Close the lower half of a gripper's beam against paint dust. Twenty a year.

Datum: the front plane of the frame, at the beam's middle; x along the beam, depth backward.
- Frame: underside 60.5 mm down, its front edge bevelled 1.5 mm; back 129 mm deep. M5 threads in the underside at x ±487, 13 and 122 mm deep, and at x −152, 122 mm deep. In the front plane, M6 at x ±487, 42 mm down, and M3 at x −44, 35 mm down.
- A brake reaches to x −526.
- A land for a sliding strip, 50 mm high about the middle and 1.5 mm proud, runs to x ±497. It stays open.
- Over each end of that opening, from x ±480 to ±507, the M6 screws hold a plate 98 mm high against the covers' front.
- Jaw carriages pass 2.75 mm in front of the plane, between x ±108 and ±466.
- Through the back: a robot plate, 264 × 96 mm, centred, which goes in until its rear face is 128 mm deep, with a round adapter of 96 mm behind it; and two 14 mm posts at x −152, 14 mm above and below the middle, fitted after the covers.
- The upper half has its own cover, ending 0.4 mm above the middle.
- Room: 150 mm deep.

This is a long tray with little load, so it is laser-cut from 2 mm 5052 sheet, bent up on four sides and powder-coated. At 2 mm the front flange, if square and uncoated, stays 0.75 mm clear of the carriages.

The tray is 1,075 mm long and 136 mm deep outside. Its rim ends 0.4 mm below the middle, which leaves a seam of 0.8 mm to the upper cover.

The front opening reaches 25.5 mm below the middle, 0.5 mm past the strip's land, and runs to x ±500, past the land's ends. Between the ends only a flange 37 mm high is left. The M3 screw holds it near the middle, but not further out, where the carriages run. There a bend 1° too open brings its edge out by 0.65 mm, and 0.07 mm of powder on each face adds 0.14 mm: together 0.79 mm, so it can rub on the carriages. The drawing therefore asks for this bend at 0 to 1° past square, never open, so that the edge leans on the frame. At the carriages' lower edge, 13.5 mm below its own, the flange then stands out by 0.24 mm at most, or 0.38 mm with the powder, and 0.37 mm stays clear. The model shows the bend square.

The back is notched 2 mm clear of the robot plate and 1 mm clear of the posts. Screw holes are oversize, 6.2 mm for M5, to absorb the scatter of the bends and the coating. The corner seams stay unwelded, and exposed cut edges are broken by 0.2 mm.

The sheet alone keeps off falling dust but doesn't close the beam against fine paint dust. The seam, the corners, the 2 mm round the robot plate, the 1 mm round the posts and a hole between the posts, 16 mm wide and 14 mm high, stay open in it, so they are covered with silicone-free aluminium tape, 25 mm wide, before the gripper goes into use. Over the posts' notch the tape runs upright and goes on before the posts, with a 14 mm hole for each. The robot plate lies 6 mm deeper than the tray's back, so there the tape is pressed down over the step, onto the plate and, where the adapter reaches the plate's edge, onto the adapter; it is renewed each time the gripper is changed.

The model, in build123d:

```python
"""Lower shell.

x runs along the beam from its middle, z up from its middle, and y backward from the tray's outer front face, 2 mm in front of the frame's front plane.
With way = 1 the same code gives the upper cover; only that one has the hatch and the holes for a hood on top.
"""

import math
from typing import NamedTuple
from build123d import *

BACK = (0, 1, 0)
PITCH = {3: 0.5, 4: 0.7, 5: 0.8, 6: 1, 8: 1.25, 10: 1.5}  # ISO 261 coarse
SHEET_HOLE = {3: 4.2, 4: 5.5, 5: 6.2, 6: 7, 8: 9.5}  # wide enough for the bends' tolerance and the powder
DRILL_POINT, DOWEL_LEAD = 140, 0.3
BEAM_L, BEAM_H, BEAM_D = 1075, 125, 136
SHEET, BEND_R = 2, 2
BEND = SHEET + BEND_R
EDGE_BREAK = 0.2  # the large blanks are brushed on both faces before they are bent and coated
SEAM, CORNER_GAP = 0.8, 0.2  # corner seams stay unwelded, with a relief at the root
WINDOW_H = 51
WINDOW_CUT = 500
BRIDGE_SCREW_Z = 42
FRONT_SCREW_X, FRONT_SCREW_Z = 44, 35  # a screw holds each front flange near the middle; where the carriages run, its bend keeps it clear: 0 to 1 degree past square, never open
HOOD_X0 = -357
HOOD_X1 = HOOD_X0 + 400  # far end of the hood
HATCH_X, HATCH_Y = (-335, 20), (13, 114)  # opening under the hood
PROFILE_L = 954
END_T = 20
END_X = PROFILE_L / 2 + END_T / 2
SHELL_SCREW_Y, SHELL_SCREW_X, LIFT_Y = (15, 124), 152, 40
PLATE_L = 264
PLATE_H = 96
PLATE_R = 5
PLATE_GAP = 2
POST_Z = 14
POST_D = 14


class Holes(NamedTuple):
    """Like holes. kind: drilled, reamed or tapped; into: the way the drill goes; head: a counterbore (d, depth) or a countersink (d,);
    pilot: the depth of a tap drill that runs on as a passage."""

    kind: str
    d: float
    depth: float
    into: tuple
    at: list
    through: bool = True
    head: tuple = ()
    fine: float = 0
    pilot: float = 0

    @property
    def pitch(self):
        return self.fine or PITCH[self.d]

    @property
    def drill(self):
        if self.kind == "tapped":
            return round(self.d - self.pitch + 0.001, 1)
        return round(self.d - 0.2, 1) if self.kind == "reamed" else self.d

    @property
    def drill_depth(self):
        if self.through or self.kind == "drilled":
            return self.depth
        return self.pilot or self.depth + (3 * self.pitch if self.kind == "tapped" else 0.5)


def both(*sizes):
    return [way * size for size in sizes for way in (-1, 1)]


SHELL_HOLES = {way: [(x, y) for x in both(END_X) for y in SHELL_SCREW_Y] + [(way * SHELL_SCREW_X, SHELL_SCREW_Y[1])] for way in (-1, 1)}
LIFT_HOLES = [(x, LIFT_Y) for x in both(END_X)]
FOOT_HOLES = [(x, y) for x in (HOOD_X0 - 11, HOOD_X1 + 11) for y in (26, 101)]
FRONT_HOLES = {way: Holes("drilled", SHEET_HOLE[3], SHEET, BACK, [(way * FRONT_SCREW_X, 0, way * FRONT_SCREW_Z)]) for way in (-1, 1)}
CLINCH_HOLE = 5.4


def front(y):
    """Sketch plane at depth y, with x and z as its axes; it extrudes toward the front."""
    return Plane.XZ.offset(-y)


def across(x):
    """Sketch plane across the beam, with y and z as its axes; it extrudes to the right."""
    return Plane.YZ.offset(x)


def on(point, way):
    """The place at point whose z looks along way."""
    return Plane(point, z_dir=way).location


def block(xs, ys, zs, mode=Mode.ADD):
    with Locations((sum(xs) / 2, sum(ys) / 2, sum(zs) / 2)):
        Box(*(abs(b - a) for a, b in (xs, ys, zs)), mode=mode)


def revolved(points):
    """The solid of a half section, given as (radius, z)."""
    return Solid.revolve(Face(Wire.make_polygon([(r, 0, z) for r, z in points])), 360, Axis.Z)


def drill(*groups):
    for h in groups:
        r = h.d / 2
        if len(h.head) == 2:
            mouth = [(h.head[0] / 2, 0), (h.head[0] / 2, h.head[1]), (r, h.head[1])]
        else:
            sink = h.head[0] / 2 - r if h.head else DOWEL_LEAD * (h.kind == "reamed")
            mouth = [(r + sink, 0), (r, sink)] if sink else [(r, 0)]
        pilot = [(h.drill / 2, h.depth), (h.drill / 2, h.drill_depth)] if h.drill_depth > h.depth else []
        tip = h.depth if h.through else h.drill_depth + h.drill / 2 / math.tan(math.radians(DRILL_POINT / 2))
        with Locations(*(on(point, h.into) for point in h.at)):
            add(revolved([(0, 0), *mouth, (r, h.depth), *pilot, (0, tip)]), mode=Mode.SUBTRACT)


def fold(points):
    """The section of bent sheet whose outer face runs through points, with the sheet on its left."""
    path = [Vector(*p) for p in points]
    ways = [(b - a).normalized() for a, b in zip(path, path[1:])]
    sides = [Vector(-w.Y, w.X) * SHEET for w in ways]
    inner = [path[0] + sides[0], *(p + a + b for p, a, b in zip(path[1:], sides, sides[1:])), path[-1] + sides[-1]]
    face = Face(Wire.make_polygon(path + inner[::-1]))
    for k, (a, b) in enumerate(zip(ways, ways[1:]), 1):
        radii = (BEND, BEND_R) if a.cross(b).Z > 0 else (BEND_R, BEND)
        for point, radius in zip((path[k], inner[k]), radii):
            face = face.fillet_2d(radius, [face.vertices().sort_by_distance(point)[0]])
    return face


def cut_edges(sheet):
    """Where the flat faces of a sheet piece meet its cut rim, but for round holes and the inner side of the corner seams, which no hand meets."""
    rims = sheet.faces().filter_by(lambda face: face.area < sum(edge.length for edge in face.edges()) * SHEET / 2)
    flats = {edge: face.normal_at() for face in (sheet.faces() - rims).filter_by(GeomType.PLANE) for edge in face.edges()}
    before = lambda rim, edge: edge @ 0.5 + (rim.normal_at(edge @ 0.5) + flats[edge]) * 2 * CORNER_GAP
    return [edge for rim in rims for edge in rim.edges() if edge in flats and not edge.is_closed and not sheet.is_inside(before(rim, edge))]


PLATE_NOTCH, POST_NOTCH = (PLATE_L + 2 * PLATE_GAP, PLATE_H + 2 * PLATE_GAP, PLATE_R + PLATE_GAP), POST_D + 2
way = -1

half, outer, rim = BEAM_L / 2, way * BEAM_H / 2, way * SEAM / 2
flat = (outer - way * BEND, rim)
with BuildPart() as part:
    extrude(across(0) * fold([(0, rim), (0, outer), (BEAM_D, outer), (BEAM_D, rim)][::-way]), half - BEND, both=True)
    extrude(front(BEAM_D / 2) * fold([(-half, rim), (-half, outer), (half, outer), (half, rim)][::-way]), BEAM_D / 2 - BEND, both=True)
    for ys in (0, SHEET), (BEAM_D - SHEET, BEAM_D):  # the flanges run on into the corners
        block(both(half - SHEET - CORNER_GAP), ys, flat)
    for side in -1, 1:
        block((side * half, side * (half - SHEET)), (0, BEAM_D), flat)
    with BuildSketch(front(SHEET)):
        Rectangle(2 * WINDOW_CUT, WINDOW_H)
        with Locations([(x, way * BRIDGE_SCREW_Z) for x in both(END_X)]):
            Circle(SHEET_HOLE[6] / 2)
    extrude(amount=SHEET, mode=Mode.SUBTRACT)
    drill(FRONT_HOLES[way])
    with BuildSketch(front(BEAM_D)):
        RectangleRounded(*PLATE_NOTCH)
        with Locations((-SHELL_SCREW_X, 0)):
            SlotCenterToCenter(2 * POST_Z, POST_NOTCH, rotation=90)
    extrude(amount=SHEET, mode=Mode.SUBTRACT)
    with BuildSketch(Plane.XY.offset(outer)):
        with Locations(SHELL_HOLES[way]):
            Circle(SHEET_HOLE[5] / 2)
        if way > 0:
            with Locations(FOOT_HOLES):
                Circle(CLINCH_HOLE / 2)
            with Locations(LIFT_HOLES):
                Circle(SHEET_HOLE[8] / 2)
            with Locations((sum(HATCH_X) / 2, sum(HATCH_Y) / 2)):
                RectangleRounded(HATCH_X[1] - HATCH_X[0], HATCH_Y[1] - HATCH_Y[0], 3)
    extrude(amount=-way * SHEET, mode=Mode.SUBTRACT)
    chamfer(cut_edges(part.part), EDGE_BREAK)

result = part.part
```
